Job: earth the top end of a drive tray's front to the server's cage, with at least two contacts. The roof of the bay is at z 76.4 to 76.9 and slides past along y.

Sizes are from the tray's middle (x), its front face (y) and its underside (z). A 2.2 mm plastic stud stands at x 0, z 67.4. Round it, a steel web presses against the bezel's back at y 10.5, where the bezel has a recess 0.1 deep and 4.4 wide. Above, the plastic offers a seat at z 74.85 from y 10.5 to 17.4, and one at z 74.8 ahead of it, out to x ±5.9 and forward to a step at y 3.8. A fixed keeper, 2.2 wide, runs along the middle of the rear seat; there is a 0.2 mm gap under it as far back as y 12.6, reached from below by a slot 2.6 wide. No screws; 300,000 a year.

The recess is 0.1 mm deep, so the clip is 0.1 mm stainless 301 strip. Its eye, 4 mm across, hangs on the stud, between the bezel and the steel web: that is the earth connection, with no extra fastener. Strip and recess are both 0.1 mm, so nothing would squeeze a flat eye, and a recess moulded 0.03 mm too deep would leave it 0.03 mm of play. So the eye is bent 4° toward the web where it joins the stem; its lower edge stands 4 × tan 4° = 0.28 mm proud, and the web springs it flat.

A stem 2.2 mm wide rises through the slot to a cross bar that passes under the keeper, so the clip can't lift. From the bar two strips run back to y 17, fold over and come forward as arched fingers. They are 3.5 mm wide at x ±3.35, which clears the keeper, and widen toward the fold, where they bend most.

The arches peak at z 77.2, so the roof presses them in by 0.3 to 0.8 mm. Their front ends lie loose on the forward seat and slide as the arch flattens.

A progressive die makes it, with bend radii of 0.4 mm for the hard strip.

CAD program (CadQuery, mm):

```python
"""EMI end clip."""

import cadquery as cq

BEZEL_W = 14.8
BEZEL_D = 10.5
BEZEL_TOP = 75
FLOOR_Y = 8.5
VENT_MID = 31.6
STUD_Z = (11.4, VENT_MID, 48.6, 67.4)
STUD_HOLE = 2.45
DECK_Y = 17.4
DECK_Z = 74.85
FOIL, FOIL_R = 0.1, 0.4
CLIP_X, CLIP_W, CLIP_FLARE, CLIP_FLARE_Y = 3.35, 3.5, 1.5, (12.4, 16.4)
STEM_W, EYE_D, BAR_Y = 2.2, 4, (11.3, 12.4)  # the clip hangs on the top stud and touches the frame
EYE_SET = 0.28  # the eye leans 4 degrees toward the frame's web, which springs it flat
CLIP_SEAT = DECK_Z + FOIL / 2
CLIP_PATH = [(BEZEL_D - FOIL / 2 + EYE_SET, STUD_Z[-1] - EYE_D / 2), (BEZEL_D - FOIL / 2, STUD_Z[-1] + EYE_D / 2), (BEZEL_D - FOIL / 2, CLIP_SEAT), (17, CLIP_SEAT), (17, CLIP_SEAT + 1), (11.3, 77.2), (5.4, CLIP_SEAT), (4.4, CLIP_SEAT)]


def both_sides(half):
    """An outline from its right half."""
    return [*half, *[(-x, y) for x, y in reversed(half)]]


def strip(path, thickness, radius):
    """The section of a closed strip that is bent along its middle line."""
    middle = cq.Wire.makePolygon([(0, y, z) for y, z in path], close=True)
    middle = middle.fillet2D(radius + thickness / 2, middle.Vertices())
    walls = middle.offset2D(thickness / 2) + middle.offset2D(-thickness / 2)
    return cq.Workplane("YZ").newObject(walls).toPending()


# The strip is closed 1 mm beyond both ends of the path; the outline below trims it to length
end_y, end_z = CLIP_PATH[-1][0], CLIP_PATH[0][1]
loop = [(CLIP_PATH[0][0] + EYE_SET / EYE_D, end_z - 1), *CLIP_PATH[1:-1], (end_y - 1, CLIP_SEAT), (end_y - 1, end_z - 1)]
clip = strip(loop, FOIL, FOIL_R).extrude(BEZEL_W, both=True)

# Two fingers on a bar; they widen toward their fold
edge = CLIP_X + CLIP_W / 2
fingers = (
    cq.Workplane("XY", origin=(0, 0, end_z))
    .polyline(both_sides([(edge, end_y), (edge, CLIP_FLARE_Y[0]), (edge + CLIP_FLARE, CLIP_FLARE_Y[1]), (edge + CLIP_FLARE, DECK_Y)]))
    .close()
    .extrude(BEZEL_TOP)
)
clip = clip.intersect(fingers)

gap = 2 * CLIP_X - CLIP_W
low_side = (True, False, False)
clip = (
    clip
    .cut(cq.Workplane("XY", origin=(0, 0, DECK_Z + FOIL + 0.01)).box(gap, DECK_Y, 5, centered=low_side))
    .cut(cq.Workplane("XY", origin=(0, BAR_Y[1], DECK_Z - 1)).box(gap, DECK_Y - BAR_Y[1], 2, centered=low_side))
    .cut(cq.Workplane("XY", origin=(0, 0, DECK_Z - 1)).box(gap, FLOOR_Y, 2, centered=low_side))
)

# Stem with an eye for the bezel's top stud
depth = BAR_Y[0] - FLOOR_Y
stud = cq.Workplane("XZ", origin=(0, BAR_Y[0], STUD_Z[-1]))
stem_h = BEZEL_TOP + 1 - STUD_Z[-1]
stem = stud.center(0, stem_h / 2).rect(STEM_W, stem_h).extrude(depth)
eye = cq.Workplane("XZ", origin=(0, BAR_Y[0], STUD_Z[-1])).circle(EYE_D / 2).extrude(depth)
hole = cq.Workplane("XZ", origin=(0, BAR_Y[0], STUD_Z[-1])).circle(STUD_HOLE / 2).extrude(depth)
waste_h = DECK_Z + 2 * FOIL
waste = (
    cq.Workplane("XZ", origin=(0, BAR_Y[0], waste_h / 2))
    .rect(BEZEL_W, waste_h)
    .extrude(depth)
    .cut(stem)
    .cut(eye)
)
clip = clip.cut(waste).cut(hole)

result = clip
```
